To close the battery case of a toy quadcopter for good, we need 200,000 of these a year, joined ultrasonically to an ABS tray. The tray's rim is 22.7 × 55.5 mm outside with 0.9 mm walls and a weld ridge 0.3 mm high on them, and its front corners are cut back by 1.2 mm across and 2 mm along. Taking the rim's plane and front edge as datum, a charging board 20.4 mm wide and 6.5 mm long lies loose on ledges at the tail, 48.0 to 54.5 mm back, with its top 5.0 mm down, and on it a USB socket 7.5 mm wide, whose top is 2.5 mm down, sits in a notch of the rear wall that is open to the rim; users will push and lever a plug in it. A cross wall as high as the rim stands 47.0 to 47.9 mm back. Ahead of it lies the cell, which begins 6.4 mm back and may swell to 0.1 mm under the rim; the protection board on its front end is 1.3 mm down. The case slides under a roof 1.3 mm above the rim.

It is ABS like the tray, as a plastic welds most surely to itself; PP or nylon wouldn't take. A plate 1.05 mm thick leaves 0.25 mm under the roof, and its front edge is chamfered by 0.5 mm so that it doesn't catch on the way in.

The charging board has no screws, so the lid holds it. Two lips, 1.2 mm thick, reach 4.8 mm down along the side walls, to 0.2 mm above the board's top, and keep it on its ledges. Between them a tab comes 2.2 mm down, to 0.3 mm above the USB socket. It closes the open notch and stops the socket from lifting further when a plug is levered.

The two lips need their play over the board. Boards of 0.8 mm vary by a tenth, and under lips that just touched the board one of 0.88 mm would stop the lid 0.08 mm above the rim and spoil the weld at the tail. The tray's ledges and the lips may each be another 0.05 mm off, which makes 0.18 mm in all, and such a board lifts the USB socket toward the tab as well. So the lips stop 0.2 mm short of where a board of 0.8 mm would let them reach, and the tab 0.3 mm. With all three off the other way, the board has 0.38 mm of play: it may rattle, but it can't leave its ledges.

Two short lips near the front, 0.8 mm deep, centre the lid across the tray with the rear ones, 0.1 mm clear of the side walls, before the weld starts. Lengthwise the lips leave it about 0.4 mm each way, so the welding nest must hold it flush with the tray's ends. All of them point the same way, so a plain two-plate mould forms the piece.

The part in OpenSCAD (millimetres):

```openscad
// Battery lid.

$fn = 96;

eps = 0.01;
play = 0.1;
bay_lead = 0.5;
board_t = 0.8;
board_play = 0.2;  // for a board 0.08 too thick, and ledges and lips 0.05 off each
case_wall = 0.9;
case_w = 22.5;
case_l = 55.5;
case_h = 10;
case_draft = 0.6;
case_corner = 1.2;
case_fillet = case_wall / 2;
case_top_w = case_w + 2 * case_h * tan(case_draft);
lid_t = 1.05;
lip_t = 1.2;
cell_board = 2;
outlet_size = [11.5, 4.4, 5];
charger_l = 6.5;
charger_z = 4.2;
charger_y = case_l - case_wall - play - charger_l / 2;
usb_size = [7.5, 5, 2.5];

inside = case_top_w / 2 - case_wall - play;
deck = charger_z + board_t + board_play - case_h;

// A block that has its full size at the lid's underside and narrows down toward z1.
module rib(x, y, width, length, z1, draft) {
    lean = abs(z1) * tan(draft);
    translate([x, y, 0])
        hull() {
            mirror([0, 0, 1])
                linear_extrude(abs(z1), scale = [1 - 2 * lean / width, 1 - 2 * lean / length])
                    square([width, length], center = true);
            linear_extrude(eps)
                square([width, length], center = true);
        }
}

module plate() {
    difference() {
        linear_extrude(lid_t)
            polygon([
                [case_top_w / 2 - case_corner, 0],
                [case_top_w / 2, case_corner / 0.6],
                [case_top_w / 2, case_l],
                [-case_top_w / 2, case_l],
                [-case_top_w / 2, case_corner / 0.6],
                [-case_top_w / 2 + case_corner, 0]
            ]);
        // lead-in along the top front edge
        rotate([90, 0, 90])
            linear_extrude(case_top_w + 2, center = true)
                polygon([
                    [-eps, lid_t - bay_lead - eps],
                    [bay_lead + eps, lid_t + eps],
                    [-eps, lid_t + eps]
                ]);
    }
}

union() {
    plate();
    // lips locate it ahead of the cell and behind it; the rear ones and a tab hold the charging board down
    for (side = [1, -1]) {
        rib(side * (inside - lip_t / 2), outlet_size[1] + cell_board / 2 - 0.6, lip_t, 2, -0.8, 3);
        rib(side * (inside - lip_t / 2), charger_y, lip_t, charger_l - 2 * case_fillet, deck, case_draft);
    }
    rib(0, case_l - lip_t / 2, usb_size[0], lip_t, deck + usb_size[2] + play, case_draft);
}
```
